Please design the seat for the far end of the pin that joins a cylinder rod to its tine. It must also keep the pin from turning or walking out.

Measure from the tine's middle plane, along the pin:
- 44 mm: a 100 mm thrust washer runs against the seat's inner end.
- 65 to 100 mm: the tine's side plates, with a 101 mm hole.
- 124 mm: a 19 mm cross hole through the pin.
- 150 mm: the end of the pin, which should stay just visible.

The pin is 64.9 mm in diameter. An M16 x 55 screw with a lock nut, 24 mm across flats, enters the cross hole. This side carries half of the cylinder's 275 kN, reversing at each grip. The plates distort when they are joined. Grit and rain get everywhere. Yearly need: 150.

Seat and lock are one turned piece of S355 tube, welded to the side plates. Its 100 mm shank passes through their hole and runs 56 mm inward, to the washer. The pin so bears on the shank with 137,500 / (65 × 56) = 38 MPa on average, and harder at the inner end as the pin bends, rather than on the thin plates alone.

Outside the plates a head of 126 mm diameter, 48 mm long, covers the hole's edge. It ends 2 mm short of the pin, which stays visible. The M16 thread is at half its length, on the pin's cross hole, and has 26.5 mm of engagement.

A flat, 4 mm deep and 44 mm wide, seats the lock nut. The 65 mm bore and the thread are finished after welding, when the distortion is over. Chamfers of 1 mm at both mouths lead the pin in.

CAD program (FreeCAD, mm):

```python
"""Rod collar. z = 0 is the side plates' outer face, 100 mm from the tine's middle plane; z points outward along the pin."""

import FreeCAD as App
import Part
from FreeCAD import Vector

EYE_PIN_D = 65
LEAD_IN = 1
EYE_WASHER = (100, 3)
END_FLOAT = 0.5
ROD_COLLAR = (126, 48)
LOCK_D = 16
LOCK_FLAT = 4
SPINE_GAP, CHEEK_T, DOUBLER_T = 130, 20, 15
SPINE_HALF = SPINE_GAP / 2 + CHEEK_T
BOSS_D = 100
EYE_W = 80
FORK_HALF = EYE_W / 2 + EYE_WASHER[1] + 2 * END_FLOAT
DOUBLER_HALF = SPINE_HALF + DOUBLER_T


def bore_lead_in(part, d, ends=(-1,)):
    """The mouths of a bore along z, for a chamfer."""
    rims = [e for e in part.Edges if isinstance(e.Curve, Part.Circle) and abs(e.Curve.Radius - d / 2) < 1e-4]
    rims.sort(key=lambda e: e.CenterOfMass.z)
    return [rims[end] for end in ends]


def radial(bearing, radius, z):
    """A place on a round piece; its z points outward."""
    turn = App.Placement(Vector(0, 0, 0), App.Rotation(Vector(0, 0, 1), bearing))
    return turn * App.Placement(Vector(radius, 0, z), App.Rotation(Vector(0, 1, 0), 90))


def collar(outside, length, bore, shank=0):
    """Takes the far end of a pin, and the screw that locks it. A shank passes through the side plates."""
    piece = Part.makeCylinder(outside / 2, length)
    if shank:
        piece = piece.fuse(Part.makeCylinder(BOSS_D / 2, shank, Vector(0, 0, -shank))).removeSplitter()
    piece = piece.cut(Part.makeCylinder(bore / 2, shank + length, Vector(0, 0, -shank)))
    piece = piece.makeChamfer(LEAD_IN, bore_lead_in(piece, bore, (0, -1)) + bore_lead_in(piece, outside))
    place = radial(0, outside / 2 - LOCK_FLAT, length / 2).toMatrix()
    flat = Part.makeBox(outside, 2 * outside, 2 * LOCK_FLAT, Vector(-outside / 2, -outside, 0))
    screw = Part.makeCylinder(LOCK_D / 2, outside / 2 + LOCK_FLAT, Vector(0, 0, -outside / 2))
    return piece.cut(flat.transformed(place)).cut(screw.transformed(place))


result = collar(*ROD_COLLAR, EYE_PIN_D, DOUBLER_HALF - FORK_HALF)
Part.show(result)
```
